Between the head and the cap of a toy figure sits a block that forms its nose. Sizes in mm from the middle of its underside, z up.
- Below: the head's top groove. Above: the cap's groove, at z 15. Both take the tenon of a connecting pin on the block's vertical axis.
- Each pin has a barbed square shank, 3.49 wide over the barbs with rounded corners and 6.6 long, pressed in from its own end and staying there.
- All four upright sides accept further blocks at mid-width. Groove: channel 4 across, axis 2.2 under the face, mouth 3. Tenons are 4.09 across.
- The block follows the system's 15 grid.
- Children slide it on and off; no sharp edges.
- Yearly need: 20,000.

The grid and the distance between head and cap make this a 15 mm cube. What remains is to make it cheap to mould and springy enough for tenons that are 0.09 mm oversize. Polyamide gives the spring.

Every opening runs the same way. Four grooves go straight down the sides, and one square hole, 3.4 mm wide, passes right through for both pins. Their shanks fill 13.2 of its 15 mm, so they never meet. The mould therefore opens along one axis and needs no slides.

Without coring, the four corners between the grooves would be the thickest plastic. A round hole 2.8 mm across goes up each of them from below and stops 1.5 mm under the top, so the upper face stays closed there. Outer edges have a 0.7 mm radius.

The part in build123d (millimetres):

```python
"""Nose block."""

import math
from functools import cache
from build123d import *

GRID = 15
GROOVE_D, GROOVE_MOUTH, GROOVE_IN = 4, 3, 2.2  # round channel, its mouth, its axis under the face
PIN_W = 3.4
PIN_R = 0.6
DRAFT = 0.5
WALL = 1.5
BLOCK_R = 0.7
LOW = (Align.CENTER, Align.CENTER, Align.MIN)
CUT = Mode.SUBTRACT


def bosses(points, d, span, taper=0, mode=Mode.ADD, plane=Plane.XY):
    """Round bosses or holes, d across at the first end of their span along the plane's normal."""
    rise = span[1] - span[0]
    with BuildPart() as boss:
        with BuildSketch(Plane.XZ):
            far = d / 2 - abs(rise) * math.tan(math.radians(taper))
            Polygon((0, span[0]), (d / 2, span[0]), (far, span[1]), (0, span[1]), align=None)
        revolve(axis=Axis.Z)
    with Locations(*[plane.location * Pos(p) for p in points]):
        add(boss.part, mode=mode)


def both(half):
    return -half, half


@cache
def groove(d=GROOVE_D, mouth=GROOVE_MOUTH, depth=GROOVE_IN):
    """Section of a groove in a face at y = 0 that looks along +y."""
    with BuildSketch() as section:
        with Locations((0, -depth)):
            Circle(d / 2)
        Rectangle(mouth, depth, align=(Align.CENTER, Align.MAX))
    return section.sketch


corner = GRID / 2 - 2.8
with BuildPart() as block:
    Box(GRID, GRID, GRID, align=LOW)
    fillet(block.edges(), BLOCK_R)
    with BuildSketch():
        with PolarLocations(GRID / 2, 4):
            add(groove(), rotation=-90)
        RectangleRounded(PIN_W, PIN_W, PIN_R)  # for a tenon pin at each end
    extrude(amount=GRID, mode=CUT)
    bosses([(x, y) for x in both(corner) for y in both(corner)], 2.8, (0, GRID - WALL), DRAFT, CUT)

result = block.part
```
